We need 3,000 cylinder housings a year for a spring-return valve actuator. Heights are from the pipe's axis. A 63 mm piston, its top at 106 mm when shut, must stop after 10 mm. Two nested springs, 50 mm outside and 28.6 mm inside, bear on the roof at 147.5 mm with up to 1,373 N. A 64.9 mm cover, from 60.5 to 69.2 mm, closes the mouth with an O-ring and a DIN 472 65 x 2.5 circlip beneath, loaded with up to 3.4 kN. Air at up to 7 bar enters under the piston and the spring side breathes, both through G1/8 fittings with 6 mm of thread. An 8 mm indicator rod passes the top. Above it a clear cap with an 18.6 mm flange, its underside at 137 mm, sits on a 15 x 2 mm O-ring, held by an M20 x 1 guard that shoulders at 151 mm. Daily washdown.

A stepped cup with port pads is a natural investment casting, in 304 for the washing, with a blasted outside. The steps widen toward the mouth, so one chucking turns bore, cover seat and circlip groove true to each other.

The barrel's wall is 4 mm, and 3 mm at its thinnest, beside the cover, where 7 bar makes only 0.7 × 32.5 / 3 = 7.6 MPa. The rim grows to 77 mm outside, leaving 4.5 mm round the circlip groove. Where the bore narrows to 53 mm, at 116 mm height, a shoulder stops the piston.

Below 80 mm the bore is 64 mm, then tapers to 63 mm, so the piston's seal passes the air port's edge unhurt. The air pad leaves 8 mm of metal for its thread. A 26 mm boss hangs from the roof: it centres the inner spring and holds the well for cap and guard, with a 10 mm hole for the rod.

The part in FreeCAD (millimetres):

```python
"""Housing."""

import math

import FreeCAD as App
import Part
from FreeCAD import Vector

RIM_D, MOUTH_Z, RIM_TOP_Z = 77, 55, 66
BARREL_D, BARREL_TOP_Z, DOME_D, DOME_Z, TOP_Z, TOP_R = 71, 119, 60, 123.5, 151, 6
PORT_PAD_W, AIR_PAD_H, VENT_PAD_H, AIR_Z, VENT_Z = 19, 40, 36.5, 74.5, 127.5
PORT_D = 9.73
MOUTH_D, MOUTH_CHAMFER = 65, 1
CYLINDER_D, SHOULDER_Z, ROOM_D, ROOF_Z = 63, 116, 53, 147.5
LEDGE_Z, ENTRY_D, ENTRY_TOP_Z, LEAD_IN_L, CLIP_LEAD_IN_D = 69.5, 64, 80, 1.5, 66.2
ROOF_BOSS_D, ROOF_BOSS_Z, ROOF_HOLE, WELL_RELIEF_D = 26, 133, 10, 20.3
CLIP_T, CLIP_GROOVE_D, CLIP_GROOVE_W = 2.5, 68, 2.65  # DIN 472 65 x 2.5
COVER_Z = 60.5
CLIP_Z = COVER_Z - CLIP_T
CAP_RING_GAP = 1.6
GUARD_THREAD_D = 20
GUARD_PITCH = 1
GUARD_FOOT_Z = 139
FINE_RELIEF_W = 2
CAP_Z = GUARD_FOOT_Z - 2
WELL_Z = CAP_Z - CAP_RING_GAP


def disc(d, z0, z1):
    return Part.makeCylinder(d / 2, z1 - z0, Vector(0, 0, z0))


def turned(corners):
    """A solid of revolution about Z, from corners of (radius, z, rounding)."""
    points = [Vector(x, 0, z) for x, z, r in corners]
    bends = []
    for i, (x, z, r) in enumerate(corners):
        p = points[i]
        if r == 0:
            bends.append((p, p, p))
            continue
        u = (points[i - 1] - p).normalize()
        v = (points[(i + 1) % len(points)] - p).normalize()
        half = u.getAngle(v) / 2
        setback = r / math.tan(half)
        middle = p + (u + v).normalize() * (r / math.sin(half) - r)
        bends.append((p + u * setback, middle, p + v * setback))

    edges = []
    for i, (start, middle, end) in enumerate(bends):
        edges.append(Part.LineSegment(bends[i - 1][2], start).toShape())
        if corners[i][2] > 0:
            edges.append(Part.Arc(start, middle, end).toShape())
    return Part.Face(Part.Wire(edges)).revolve(Vector(0, 0, 0), Vector(0, 0, 1), 360)


def lead_in(d0, d1, z, length=LEAD_IN_L):
    """A taper that an O-ring rides over unhurt."""
    return Part.makeCone(d0 / 2, d1 / 2, length, Vector(0, 0, z))


def inside_corners(solid):
    """The sharp hollow edges, which a casting has rounded."""
    faces = [(face, face.Edges) for face in solid.Faces]

    def is_hollow(edge):
        middle = edge.valueAt(edge.getParameterByLength(edge.Length / 2))
        n = [
            face.normalAt(*face.Surface.parameter(middle))
            for face, edges in faces
            if any(edge.isSame(e) for e in edges)
        ]
        return n[0].dot(n[-1]) < 0.95 and solid.isInside(middle + (n[0] - n[-1]) * 0.05, 1e-6, True)

    return [edge for edge in solid.Edges if is_hollow(edge)]


def port_pad(height, port_z):
    r = PORT_PAD_W / 2
    a, b = Vector(-r, 0, MOUTH_Z), Vector(r, 0, MOUTH_Z)
    c, d = Vector(r, 0, port_z), Vector(-r, 0, port_z)
    outline = Part.Wire([
        Part.LineSegment(a, b).toShape(),
        Part.LineSegment(b, c).toShape(),
        Part.Arc(c, Vector(0, 0, port_z + r), d).toShape(),
        Part.LineSegment(d, a).toShape(),
    ])
    pad = Part.Face(outline).extrude(Vector(0, -height, 0))
    front = min(pad.Faces, key=lambda face: face.CenterOfMass.y)
    return pad.makeFillet(0.8, front.Edges)


def housing_shell():
    """The outside of the housing."""
    shell = turned([
        (0, MOUTH_Z, 0),
        (RIM_D / 2, MOUTH_Z, 1.5),
        (RIM_D / 2, RIM_TOP_Z, 1.5),
        (BARREL_D / 2, RIM_TOP_Z + 1.5, 1.5),
        (BARREL_D / 2, BARREL_TOP_Z, 1.5),
        (DOME_D / 2, DOME_Z, 1.5),
        (DOME_D / 2, TOP_Z, TOP_R),
        (0, TOP_Z, 0),
    ])
    shell = shell.fuse(port_pad(VENT_PAD_H, VENT_Z)).removeSplitter()
    shell = shell.fuse(port_pad(AIR_PAD_H, AIR_Z)).removeSplitter()
    solid = shell.Solids[0]
    return solid.makeFillet(0.8, inside_corners(solid))


def spring_room():
    return turned([
        (0, MOUTH_Z, 0),
        (ROOM_D / 2, MOUTH_Z, 0),
        (ROOM_D / 2, ROOF_Z, 1.5),
        (ROOF_BOSS_D / 2, ROOF_Z, 0.5),  # centres the inner spring
        (ROOF_BOSS_D / 2, ROOF_BOSS_Z, 0),
        (0, ROOF_BOSS_Z, 0),
    ])


ports = [
    Part.makeCylinder(PORT_D / 2, AIR_PAD_H, Vector(0, -(ROOM_D / 2 - 2), z), Vector(0, -1, 0))
    for z in (AIR_Z, VENT_Z)
]

housing = housing_shell()
for hollow in [
    spring_room(),
    disc(CYLINDER_D, MOUTH_Z, SHOULDER_Z),
    disc(ENTRY_D, MOUTH_Z, ENTRY_TOP_Z),  # the piston seal goes in clear of the air port's edge
    lead_in(ENTRY_D, CYLINDER_D, ENTRY_TOP_Z),
    disc(MOUTH_D, MOUTH_Z, LEDGE_Z),
    lead_in(MOUTH_D + 2 * MOUTH_CHAMFER, MOUTH_D, MOUTH_Z, MOUTH_CHAMFER),
    disc(CLIP_GROOVE_D, CLIP_Z, CLIP_Z + CLIP_GROOVE_W),
    lead_in(CLIP_LEAD_IN_D, MOUTH_D, CLIP_Z + CLIP_GROOVE_W),
    disc(ROOF_HOLE, ROOF_BOSS_Z, TOP_Z),
    disc(GUARD_THREAD_D - GUARD_PITCH, WELL_Z, CAP_Z),
    disc(GUARD_THREAD_D, CAP_Z, TOP_Z),
    disc(WELL_RELIEF_D, CAP_Z, CAP_Z + FINE_RELIEF_W),
    *ports,
]:
    housing = housing.cut(hollow)

result = housing.removeSplitter()
Part.show(result)
```
